Background: in a motor's holding brake, springs press a plate against a friction disc, and an electromagnet pulls the plate back by 0.2 mm to release it. Design that plate. Positions are from the shaft axis.

- Magnet: 33 mm across; inner pole from 4.1 to 8.2 mm radius, outer pole from 12 to 16.5 mm. It pulls 104 N across the gap.
- Springs: three, 2.8 mm across, at radius 14.25 mm, 60°, 180° and 300°; 56 N together.
- Guides: three fixed posts, 3.42 mm in diameter, at radius 14.5 mm, 0°, 120° and 240°. They also take the plate's torque, 0.29 N m.
- Friction disc: touches from 10.5 to 12.5 mm radius.
- Shaft: 7.5 mm, turning at up to 6,000 rpm.
- Two 1 mm wires pass at 270°, centred 14.3 mm out.
- Housing bore: 33.6 mm.
- The gap is not shimmed, so thickness matters to 0.01 mm.
- 20,000 a year.

The plate has to carry flux, so it is low-carbon steel, DC01. It is flat, so it is stamped, then ground and plated. The plating counts in the thickness: 0.005 mm on each face adds 0.01 mm, so the plate is ground that much under its 2.4 mm.

A pull of 104 N over these poles takes about 1.1 T at the inner one, which has 158 mm² of face. With 2.4 mm of thickness the plate offers 2π x 8.2 x 2.4 = 124 mm² at that pole's edge and runs at about 1.4 T, short of saturation.

The guide holes are reamed to 3.5 mm, 0.08 mm over the posts. Torque puts 0.29 / 0.0145 = 20 N on the three together. Such a hole would leave only 0.25 mm of metal at the rim of a 33 mm plate, so a 2.5 mm notch opens each one outward. The notch is narrower than the post, which therefore stays captive.

A 3 mm notch at 270° reaches in to 13.4 mm radius for the wires. The 8.4 mm bore clears the turning shaft by 0.45 mm all round. The springs bear on plain plate.

The model, in CadQuery:

```python
"""Armature."""

import cadquery as cq

BRAKE_D = 33
BRAKE_PITCH_R = 14.5
SPACER_ANGLES = (0, 120, 240)
BRAKE_LEAD_ANGLE = 270
LEAD_SLOT_W, LEAD_NOTCH_R = 3, 13.4
ARMATURE_T = 2.4
ARMATURE_BORE = 8.4
GUIDE_HOLE = 3.5
GUIDE_NOTCH_W = 2.5


def notched_plate(bore, notch_w, thickness):
    """A brake plate with a notch at each spacer and one for the coil's leads."""
    return (
        cq.Workplane("XY")
        .circle(BRAKE_D / 2)
        .circle(bore / 2)
        .extrude(thickness)
        .polarArray(BRAKE_PITCH_R + notch_w, SPACER_ANGLES[0], 360, len(SPACER_ANGLES))
        .slot2D(3 * notch_w, notch_w)
        .cutBlind(thickness)
        .polarArray(LEAD_NOTCH_R + 1.5 * LEAD_SLOT_W, BRAKE_LEAD_ANGLE, 360, 1)
        .slot2D(3 * LEAD_SLOT_W, LEAD_SLOT_W)
        .cutBlind(thickness)
    )


armature = (
    notched_plate(ARMATURE_BORE, GUIDE_NOTCH_W, ARMATURE_T)
    .faces(">Z")
    .workplane(origin=(0, 0, 0))
    .polarArray(BRAKE_PITCH_R, SPACER_ANGLES[0], 360, len(SPACER_ANGLES))
    .hole(GUIDE_HOLE)  # reamed; slides on the spacers
)

result = armature
```
